- Job: the lower tube of a bag former. A film sleeve slides down its outside while dry food falls through it.
- Datum: tube axis and lower end; heights go up from there.
- Top end, 332 up: butts against a funnel edge of 1.2 sheet. Outside section there is 100 wide and 72 deep, centred on the axis, with front corners of radius 19 and back corners of 33.
- Film: 320 wide, for bags 150 wide when flat. It is held close at 310 to 325 and must run off the lower end freely.
- The film's edges leave as an upright fin at the middle of the back, below 230.
- Clear passage: 65 or more.
- Load: 150 N sideways at the lower end.
- Wiped daily, washed often, never oiled.
- 500 a year.

The top section is given, with a girth of 299. To free the sleeve, the girth must shrink on the way down. I keep 100 × 72 to the end and open the front corners from radius 19 to 33. That brings the girth to 287, and the back stays straight behind the fin.

The wall is 1.2 stainless 304, laid inward from the film face, so it matches the funnel edge for a butt weld and leaves 97.6 × 69.6 clear.

The side load gives 150 × 332 = 49,800 N mm at the top. Even a round tube only 72 across would see 49,800 / (π × 35.4² × 1.2) = 11 MPa, so thicker sheet would only add mass.

The blank is laser cut. The tapering front corners are stepped on the brake while it is open; the constant back corners are rolled last. The seam lies on the back flat, 34 wide, clear of the bends.

Left square, the lower edge would cut hands and nick the film. I have it rounded to 0.5, inside and out, when the tube is polished; that leaves a flat of 0.2 between. The program draws this edge sharp and notes the rounding. The top edge stays square for its weld.

CAD program (FreeCAD, mm):

```python
"""Tube."""

import math

import FreeCAD as App
import Part
from FreeCAD import Vector

SKIN = 1.2
OUTLET = (100, 36, 36, 33, 33)
WAIST = (100, 36, 36, 19, 33)  # front corners no tighter than the brake can step them
TUBE_HEIGHT = 332


def corners(size):
    """Centre, radius and start angle of each corner, counterclockwise from the front right."""
    width, front, back, front_radius, back_radius = size
    x_front = width / 2 - front_radius
    x_back = width / 2 - back_radius
    y_front = front_radius - front
    y_back = back - back_radius
    return [
        (Vector(x_front, y_front, 0), front_radius, -90),
        (Vector(x_back, y_back, 0), back_radius, 0),
        (Vector(-x_back, y_back, 0), back_radius, 90),
        (Vector(-x_front, y_front, 0), front_radius, 180),
    ]


def section(shape, z, offset=0):
    """Edges of the lower or upper section, from the front flat on, offset square to the wall."""
    lower, upper, height = shape
    steps = 16
    runs = []
    for (c0, r0, start), (c1, r1, _) in zip(corners(lower), corners(upper)):
        centre, radius = (c1, r1) if z > 0 else (c0, r0)
        points = []
        for i in range(steps + 1):
            angle = math.radians(start + 90 * i / steps)
            out = Vector(math.cos(angle), math.sin(angle), 0)
            lean = ((c1 - c0).dot(out) + r1 - r0) / height
            normal = Vector(out.x, out.y, -lean)
            normal.normalize()
            points.append(centre + Vector(0, 0, z) + out * radius + normal * offset)
        if offset and r0 != r1:
            # The offset edge of a leaning corner rises slightly out of plane
            curve = Part.BSplineCurve()
            curve.interpolate(points)
        else:
            curve = Part.Arc(points[0], points[steps // 2], points[-1])
        runs.append((points[0], points[-1], curve.toShape()))

    edges = []
    for i, (first, last, corner) in enumerate(runs):
        edges.append(Part.LineSegment(runs[i - 1][1], first).toShape())
        edges.append(corner)
    return edges


def cone(lower, upper):
    """Flats and cone corners between two sections."""
    # Cone corners are formed in small steps along fanned lines and drawn smooth
    return [Part.makeRuledSurface(a, b) for a, b in zip(lower, upper)]


def end(outer, inner):
    """Faces across the skin at one end of the tube."""
    # Front flat and the two front corners
    faces = [Part.makeRuledSurface(outer[i], inner[i]) for i in (7, 0, 1)]
    # Sides and back lie in one plane
    right = Part.makeLine(inner[2].Vertexes[0].Point, outer[2].Vertexes[0].Point)
    left = Part.makeLine(outer[6].Vertexes[-1].Point, inner[6].Vertexes[-1].Point)
    outline = Part.Wire(outer[2:7] + [left] + inner[6:1:-1] + [right])
    faces.append(Part.Face(outline))
    return faces


TUBE = (OUTLET, WAIST, TUBE_HEIGHT)
thickness = -SKIN

outer_lower = section(TUBE, 0)
outer_upper = section(TUBE, TUBE_HEIGHT)
inner_lower = section(TUBE, 0, thickness)
inner_upper = section(TUBE, TUBE_HEIGHT, thickness)

shell = Part.makeCompound(
    cone(outer_lower, outer_upper)
    + cone(inner_lower, inner_upper)
    + end(outer_lower, inner_lower)  # drawn sharp; rounded to 0.5 inside and out in polishing
    + end(outer_upper, inner_upper)
)
shell.sewShape()

result = Part.makeSolid(shell)
Part.show(result)
```
